Seed thrown by a drone's spreading disc must not bounce up into the machinery above, so a flat shield surrounds the spreader. Four of these plates share the full circle, each covering a quarter out to a radius of at least 215 mm. Radii are from the disc's axis: the spreader's round wall is at 92.5 mm, a flange below supports the plate out to 115 mm, and a lip 2.2 mm above that flange reaches out to 97 mm. An M4 threaded insert sits in the flange at 106 mm, in the middle of each quarter. Every plate has to come off sideways by hand for cleaning. Grains hit it at about 10 m/s; 32,000 plates a year.

The plate is flat and lightly loaded, so it is cut from 2 mm polypropylene sheet with a steel-rule die. That needs no mould, and PP bends under a knock and springs back.

It reaches from 92.65 to 222.5 mm. The inner 4 mm slides under the lip with 0.2 mm to spare, which holds that edge down. One M4 thumb screw through a 4.5 mm hole at 106 mm then stops the plate sliding out, so a single screw is enough. Neighbouring plates leave a 0.4 mm seam, wide enough to fit them in any order and too narrow for grain. All four are the same, so one die and one spare part cover the ring.

The part in build123d (millimetres):

```python
"""Guard plate."""

import math
from build123d import *

UP = (0, 0, 1)
DRAFT = 1.0
M4_CLEAR = 4.5
SPREADER_D = 185
GUARD_D, GUARD_T = 445, 2
GUARD_SEAM = 0.4
GUARD_SCREW_R = 106


def sin(degrees):
    return math.sin(math.radians(degrees))


def cos(degrees):
    return math.cos(math.radians(degrees))


def tan(degrees):
    return math.tan(math.radians(degrees))


def polar(radius, degrees):
    return radius * cos(degrees), radius * sin(degrees)


def spot(place, x=0, y=0, z=0):
    """A point of a place, in the frame that the place stands in."""
    return tuple((place * Pos(x, y, z)).position)


def way(place, x=0, y=0, z=0):
    return tuple(Vector(spot(place, x, y, z)) - place.position)


def outline(corners, inset=0, z=0, at=Location()):
    """The sketch of an outline, drawn in by inset, at height z of a place."""
    points, arcs = [Vector(x, y, z) for x, y, _ in corners], []
    for k, (point, (_, _, radius)) in enumerate(zip(points, corners)):
        before, after = (point - points[k - 1]).normalized(), (points[(k + 1) % len(points)] - point).normalized()
        turn = math.atan2(before.cross(after).Z, before.dot(after))
        inward = Vector(UP).cross(before + after).normalized()
        point = point + inward * (inset / math.cos(turn / 2))
        radius = max(radius - math.copysign(1, turn) * inset, 0.3) if radius else 0
        reach = radius * abs(math.tan(turn / 2))
        arcs.append((point - before * reach, point + inward * math.copysign(radius / math.cos(turn / 2) - radius, turn), point + after * reach))
    edges = []
    for k, arc in enumerate(arcs):
        edges += [Edge.make_line(arcs[k - 1][2], arc[0])] + ([Edge.make_three_point_arc(*arc)] if corners[k][2] else [])
    return Face(Wire(edges)).moved(at)


def prism(corners, z0, z1, at=Location(), mode=Mode.ADD):
    extrude(outline(corners, 0, z0, at), z1 - z0, dir=way(at, z=1), mode=mode)


def turned(profile, at=(0, 0, 0), along=UP, mode=Mode.ADD):
    plane = Plane(at, z_dir=along)
    sketch = Face(Wire.make_polygon([plane.from_local_coords((r, 0, z)) for r, z in profile]))
    return revolve(sketch, Axis(at, along), mode=mode)


def boss(at, along, d, length, draft=DRAFT, mode=Mode.ADD):
    turned([(0, 0), (d / 2, 0), (d / 2 - length * tan(draft), length), (0, length)], at, along, mode)


def bore(at, along, d, depth, draft=0):
    boss(at, along, d, depth, draft, Mode.SUBTRACT)


def quarter_arc(radius):
    """The ends of an arc across a quarter of the guard, and the corner that it rounds."""
    half = 45 - math.degrees(math.asin(GUARD_SEAM / 2 / radius))
    return [(*polar(radius, -half), 0), (radius / cos(half), 0, radius - 0.1), (*polar(radius, half), 0)]


GUARD_OUTLINE = quarter_arc(GUARD_D / 2) + quarter_arc(SPREADER_D / 2 + 0.15)[::-1]
GUARD_HOLES = [(GUARD_SCREW_R, 0, M4_CLEAR)]
corners = GUARD_OUTLINE
holes = GUARD_HOLES
thickness = GUARD_T

with BuildPart() as plate:
    prism(corners, 0, thickness)
    for x, y, d in holes:
        bore((x, y, 0), UP, d, thickness)

result = plate.part
```
